This part closes the top of a small outdoor servo, steadies its shafts and holds it on a plate by two M2 screws 28 mm apart; 20,000 a year. With x from the case's middle and z from its underside, it stands at z 17.2 on a 23×12 mm deck with two lips, 15.6×10.24 outside and 0.8 high, takes a 4×7×2 ball bearing at x −5.8 (z 23 to 25) round a shaft that pushes sideways with up to 28 N, and steadies 1 mm pins at x 0.2 (tip z 24.55) and x 5 (24.3), whose gears end at z 22.7. The output wheel is 9.36 across, four 1.2 mm thread-forming screws reach z 20.9 at 20.4×9.4, and a 5.5×8.3 label goes at x 3.2.

Three seats on the centre plane have to agree with the deck below, so the bearing seat and both pin sockets come from the same mould core. PA6-GF30 is stiff enough for them and for the screw threads.

The seat is 6.97 mm, a light press on the bearing, and is relieved over the inner ring so that it turns freely. The pin sockets are 1.0 mm. Their bosses end at z 22.8 and leave the gears 0.1 mm of end play; a rib ties them to the bearing seat.

The output wheel nearly fills the width. The walls are scalloped 0.2 mm clear of it, which leaves about 0.8 mm of plastic at the end wall. The screws cut 3.7 mm into 1.0 mm pilots.

Two tabs, 3 mm thick, carry 2.3 mm holes. Blind pockets 1.9 deep on both sides of each hole leave a 1.1 mm floor, close to the 1.3 mm walls, so the tabs don't sink as they cool.

CAD program (CadQuery, mm):

```python
"""Top cover."""

import cadquery as cq

CASE_L, CASE_W, CASE_R = 23, 12, 1
TOP_Z = 17.2
DRAFT = 0.6  # degrees
WALL, DECK_WALL, ROOF_T = 1.3, 1.5, 1.0
EDGE_R = 0.15
LEAD_IN = 0.3
LIP_L = 15.6
LIP_T = 0.62
LIP_R = 1.1
LIP_PLAY = 0.06  # a side
REBATE_H = 1
SCREW_PITCH_X, SCREW_PITCH_Y = 20.4, 9.4
SCREW_PILOT = 1.0
PILOT_DEPTH = 4.4
SCREW_BOSS_R, ROOM_R = 1.5, 0.5
TAB_SPAN, TAB_W, TAB_R, TAB_TOP = 32, 11.7, 2, 20.2
TAB_LINE_Z, TAB_STEP = 18.2, 0.07  # the mould's parting line runs round the tabs
TAB_HOLE_PITCH, TAB_HOLE_D = 28, 2.3
POCKET_L, POCKET_W, POCKET_R, POCKET_DEPTH = 3.2, 3.5, 1.1, 1.9
POCKET_PITCH_X, POCKET_PITCH_Y = 27.4, 6.8
SHOULDER = [(-11.5, 23.7), (-7.5, 24.7), (1.5, 24.1), (11.5, 23)]
ROOF_Z = 25.4
ROOF = [(-11.5, 24.3), (-8, ROOF_Z), (6.7, ROOF_Z), (11.5, 23.6)]
ROOF_L, ROOF_W, ROOF_R, ROOF_FOOT_Z, ROOF_LEAN = 22.8, 10.5, 1.1, 22.5, 5
ROOF_BLEND, ROOF_EDGE_R = 3, 0.3
BOSS_D, BOSS_TOP, SHAFT_HOLE_D = 8.2, 26.8, 4.3
LABEL_X = 3.2
LABEL_L = 5.5
LABEL_W = 8.3
LABEL_R = 0.5
RECESS_DEPTH, RECESS_GAP = 0.15, 0.15
CEILING = [(-11.5, 23), (3, 23), (11.5, 22)]
CORING_X, CORING_L, CORING_W, SEAT_RING_R = 3.1, 11.4, 8.2, 4.3
TIP_ROOM = 0.2  # round the output gear
STAGES = [(0.15, 10, 43), (0.15, 12, 52), (0.3, 9, 23), (0.3, 10, 30)]
SHIFTS = [0.4, 0.65, 0.4, 0.4]
WHEEL_ADDENDA = [1, 0.95, 1, 1]  # modules; the short tips of gear 2 leave room for the moulded centres to close in
CENTRES = [m * (pinion + wheel) / 2 for m, pinion, wheel in STAGES]
OUTPUT_X = -5.8
MIDDLE_X = OUTPUT_X + CENTRES[3]
FAR_X = MIDDLE_X + CENTRES[1]
END_PLAY = 0.1
PIN_BOSS_Z = 22.8
PIN_D = 1.0
PIN_BOSS_D = 3
MIDDLE_PIN_Z, MIDDLE_PIN_L, FAR_PIN_Z, FAR_PIN_L = 14.25, 10.3, 17.5, 6.8  # needle rollers
PINS = [(MIDDLE_X, MIDDLE_PIN_Z, MIDDLE_PIN_L), (FAR_X, FAR_PIN_Z, FAR_PIN_L)]  # (x, foot, length)
BEARING_D = 7
BEARING_W = 2
BEARING_Z = 23
SEAT_PRESS = 0.03
RING_RELIEF_D = 5.8
RING_RELIEF_H = 0.3
RIB_T = 0.9


def level(z, x=0):
    return cq.Workplane("XY", origin=(x, 0, z))


def rounded_rect(length, width, r):
    return cq.Sketch().rect(length, width).vertices().fillet(r)


def tip_radius(stage):
    module, _, wheel = STAGES[stage]
    return module * (wheel / 2 - SHIFTS[stage] + WHEEL_ADDENDA[stage])


def room_outline():
    """The inside of a case part, between its four screw bosses."""
    return (
        cq.Sketch()
        .rect(CASE_L - 2 * WALL, CASE_W - 2 * WALL)
        .rarray(SCREW_PITCH_X, SCREW_PITCH_Y, 2, 2)
        .circle(SCREW_BOSS_R, mode="s")
        .reset()
        .vertices()
        .fillet(ROOM_R)
    )


def joint_outline(play=0):
    """The outside of the lips of a stepped joint; with play, their rebate."""
    lip_span = CASE_W - 2 * (DECK_WALL - LIP_T)
    return rounded_rect(LIP_L + 2 * play, lip_span + 2 * play, LIP_R + play)


def socket(d, depth):
    """The room of a round seat that rises from z = 0, with its lead-in."""
    return (
        cq.Workplane("XZ")
        .polyline([(0, 0), (d / 2 + LEAD_IN, 0), (d / 2, LEAD_IN), (d / 2, depth), (0, depth)])
        .close()
        .revolve(360, (0, 0, 0), (0, 1, 0))
    )


def side_view(points, drop=0, blend=0):
    """All that lies under a line of (x, z) points, right across the case."""
    first, last = points[0][0], points[-1][0]
    block = (
        cq.Workplane("XZ", origin=(0, CASE_W, 0))
        .polyline([(first, TOP_Z), (last, TOP_Z)] + [(x, z - drop) for x, z in reversed(points)])
        .close()
        .extrude(2 * CASE_W)
    )
    if blend:
        block = block.edges("|Y").filter(lambda e: first + 1 < e.Center().x < last - 1).fillet(blend)
    return block


def top_rim(body):
    """The edges round the faces that look up, without those between them."""
    top = body.faces().filter(lambda f: f.normalAt().z > 0.5).vals()
    edges = [e for f in top for e in f.Edges()]
    return body.newObject([e for e in edges if sum(e.isSame(other) for other in edges) == 1])


def raised_roof():
    roof = (
        level(ROOF_FOOT_Z)
        .placeSketch(rounded_rect(ROOF_L, ROOF_W, ROOF_R))
        .extrude(BOSS_TOP - ROOF_FOOT_Z, taper=ROOF_LEAN)
        .intersect(side_view(ROOF, blend=ROOF_BLEND))
    )
    return top_rim(roof).fillet(ROOF_EDGE_R)


def top_body():
    """The walls of the top cover, up to the curved shoulders."""
    side = (
        cq.Workplane("XZ", origin=(0, CASE_W, 0))
        .moveTo(*SHOULDER[1])
        .lineTo(*SHOULDER[0])
        .lineTo(-CASE_L / 2, TOP_Z)
        .lineTo(CASE_L / 2, TOP_Z)
        .lineTo(*SHOULDER[3])
        .threePointArc(SHOULDER[2], SHOULDER[1])
        .close()
        .extrude(2 * CASE_W)
        .edges("|Y")
        .edges(">Z")
        .fillet(ROOF_BLEND)
    )
    body = (
        level(TOP_Z)
        .placeSketch(rounded_rect(CASE_L, CASE_W, CASE_R))
        .extrude(ROOF_Z - TOP_Z, taper=DRAFT)
        .intersect(side)
    )
    return top_rim(body).fillet(EDGE_R)


def tabs():
    upper = (
        level(TAB_LINE_Z)
        .placeSketch(rounded_rect(TAB_SPAN, TAB_W, TAB_R))
        .extrude(TAB_TOP - TAB_LINE_Z, taper=DRAFT)
    )
    lower = (
        level(TAB_LINE_Z)
        .placeSketch(rounded_rect(TAB_SPAN - 2 * TAB_STEP, TAB_W - 2 * TAB_STEP, TAB_R - TAB_STEP))
        .extrude(TOP_Z - TAB_LINE_Z, taper=DRAFT)
    )
    pocket_mouths = (
        cq.Sketch()
        .rarray(POCKET_PITCH_X, POCKET_PITCH_Y, 2, 2)
        .rect(POCKET_L, POCKET_W)
        .reset()
        .vertices()
        .fillet(POCKET_R)
    )
    pockets = level(TAB_TOP).placeSketch(pocket_mouths).extrude(-POCKET_DEPTH, taper=3 * DRAFT)
    return (
        upper.union(lower)
        .cut(pockets)
        .edges()
        .filter(lambda e: abs(e.Center().z - (TAB_TOP - POCKET_DEPTH)) < 0.01)
        .fillet(2 * EDGE_R)
        .edges(">Z")  # the rim and the pockets' mouths
        .fillet(EDGE_R)
        .faces(">Z")
        .workplane(origin=(0, 0, TAB_TOP))
        .rarray(TAB_HOLE_PITCH, 1, 2, 1)
        .cskHole(TAB_HOLE_D, TAB_HOLE_D + 0.2, 90)
    )


def roof_coring():
    """The hollow in the raised roof."""
    foot = CEILING[-1][1]
    # the ring round the bearing
    ring = cq.Solid.makeCone(SEAT_RING_R, SEAT_RING_R + 0.05, ROOF_Z - foot, pnt=cq.Vector(OUTPUT_X, 0, foot))
    return (
        level(foot, CORING_X)
        .placeSketch(rounded_rect(CORING_L, CORING_W, ROOM_R))
        .extrude(ROOF_Z - foot, taper=DRAFT)
        .cut(cq.Workplane(obj=ring))
        .intersect(side_view(ROOF, drop=ROOF_T))
    )


def gear_room():
    """The inside of the top cover."""
    room = level(TOP_Z).placeSketch(room_outline()).extrude(ROOF_Z - TOP_Z, taper=DRAFT)
    # the end wall is scalloped for the output gear
    room = room.union(level(TOP_Z, OUTPUT_X).circle(tip_radius(3) + TIP_ROOM).extrude(ROOF_Z - TOP_Z, taper=DRAFT))
    room = room.intersect(side_view(CEILING)).union(roof_coring())

    # pin bosses, tied to the bearing seat by a rib
    room = room.cut(
        level(PIN_BOSS_Z)
        .pushPoints([(MIDDLE_X, 0), (FAR_X, 0)])
        .circle(PIN_BOSS_D / 2)
        .extrude(ROOF_Z - PIN_BOSS_Z)
    )
    room = room.cut(
        level(BEARING_Z, (OUTPUT_X + FAR_X) / 2)
        .box(FAR_X - OUTPUT_X, RIB_T, ROOF_Z - BEARING_Z, centered=(True, True, False))
    )

    # bearing seat, relieved over the inner ring
    room = (
        room.union(socket(BEARING_D - SEAT_PRESS, BEARING_W).translate((OUTPUT_X, 0, BEARING_Z)))
        .union(level(BEARING_Z, OUTPUT_X).circle(RING_RELIEF_D / 2).extrude(BEARING_W + RING_RELIEF_H))
        .union(level(BEARING_Z, OUTPUT_X).circle(SHAFT_HOLE_D / 2).extrude(BOSS_TOP - BEARING_Z))
    )
    for x, foot, length in PINS:
        room = room.union(socket(PIN_D, foot + length + END_PLAY - PIN_BOSS_Z).translate((x, 0, PIN_BOSS_Z)))

    pilots = (
        level(TOP_Z)
        .rarray(SCREW_PITCH_X, SCREW_PITCH_Y, 2, 2)
        .circle(SCREW_PILOT / 2)
        .extrude(PILOT_DEPTH)
    )
    rebate = level(TOP_Z).placeSketch(joint_outline(LIP_PLAY)).extrude(REBATE_H)
    return room.union(pilots).union(rebate)


boss = level(SHOULDER[0][1], OUTPUT_X).circle(BOSS_D / 2).extrude(BOSS_TOP - SHOULDER[0][1], taper=DRAFT)
cover = top_body().union(raised_roof()).union(tabs()).union(boss).edges(">Z").fillet(EDGE_R)

# recess for the label
recess = (
    level(ROOF_Z, LABEL_X)
    .placeSketch(rounded_rect(LABEL_L + 2 * RECESS_GAP, LABEL_W + 2 * RECESS_GAP, LABEL_R + RECESS_GAP))
    .extrude(-RECESS_DEPTH)
)

result = cover.cut(recess).cut(gear_room())
```
